A toy steam engine for children from 18 months needs a chimney that stays on when a child pulls at it.

Requirements:
- It stands upright in a 7.5 mm hole through a pine boiler, 19 mm deep at the centre line.
- Directly below, the hole continues 2 mm into the beech chassis and ends on a flat floor.
- It bears 90 N in any direction, also sideways at its top.
- The pine bears 4 to 5 MPa across its grain.
- It must read as a chimney from across a room and be safe in the mouth.
- Volume: 20,000 a year.

A sideways pull at the top tries to lever the chimney out of soft pine, so the stem uses all the depth there is: 21 mm, down to the floor in the chassis. At 7.4 mm across it leaves 0.1 mm for glue. With 9 mm standing out, the wall sees 90/(7.4 x 21) + 6 x 90 x 19.5/(7.4 x 21²) = 3.8 MPa, within what pine bears even without glue. The stem itself bends to 90 x 9 / 39.8 mm³ = 20 MPa, which is easy for beech.

Above the boiler the stem opens straight into a cone, up to 10.7 mm across at the rounded rim. Stem, cone and crown are turned from rod in one pass and parted off. The rim has a 0.8 mm radius and the crown is domed by 0.7 mm, so nothing is sharp in the mouth. A 0.5 mm chamfer leads the foot into its hole. The top is painted and the stem stays bare for glue.

The model, in OpenSCAD:

```openscad
// Chimney.

$fn = 96;

GLUE_GAP = 0.1; // a glued stem is this much thinner than its named size, which is its hole's
LEAD_IN = 0.5; // chamfer where a turned piece enters its hole
BOILER_D = 21;
CHIMNEY_D = 11;
CHIMNEY_STEM_D = 7.5;
CHIMNEY_H = 9;
CHIMNEY_CROWN = 0.7;
CHIMNEY_RIM_R = 0.8;
BOILER_FLAT = 2;
CHIMNEY_SOCKET = 2; // the chimney's stem goes through the boiler and this far into the chassis
BOILER_H = BOILER_D - BOILER_FLAT;
CHIMNEY_STEM_L = BOILER_H + CHIMNEY_SOCKET;

stem_r = (CHIMNEY_STEM_D - GLUE_GAP) / 2;
top = CHIMNEY_STEM_L + CHIMNEY_H;
rim = [CHIMNEY_D / 2, top - CHIMNEY_CROWN];

// the crown is a shallow dome, level at the axis
crown_r = (pow(rim[0], 2) + pow(CHIMNEY_CROWN, 2)) / (2 * CHIMNEY_CROWN);
crown_c = [0, top - crown_r];

// the rim's fillet touches the flared side and the crown; angles are from the axis
flare = atan2(rim[0] - stem_r, rim[1] - CHIMNEY_STEM_L);
side_gap = (crown_c - rim) * [-cos(flare), sin(flare)]; // from the side to the crown's centre
rim_a = flare + asin((side_gap - CHIMNEY_RIM_R) / (crown_r - CHIMNEY_RIM_R));
rim_c = crown_c + (crown_r - CHIMNEY_RIM_R) * [sin(rim_a), cos(rim_a)];

steps = 24; // segments in each arc of the section

// point on a circle, at an angle from the axis
function on_circle(c, r, a) = c + r * [sin(a), cos(a)];

module section() {
    polygon(concat(
        [
            [0, 0],
            [stem_r - LEAD_IN, 0],
            [stem_r, LEAD_IN],
            [stem_r, CHIMNEY_STEM_L]
        ],
        [for (i = [0:steps])
            on_circle(rim_c, CHIMNEY_RIM_R, 90 + flare + (rim_a - 90 - flare) * i / steps)],
        [for (i = [1:steps])
            on_circle(crown_c, crown_r, rim_a * (1 - i / steps))]
    ));
}

rotate_extrude() section();
```
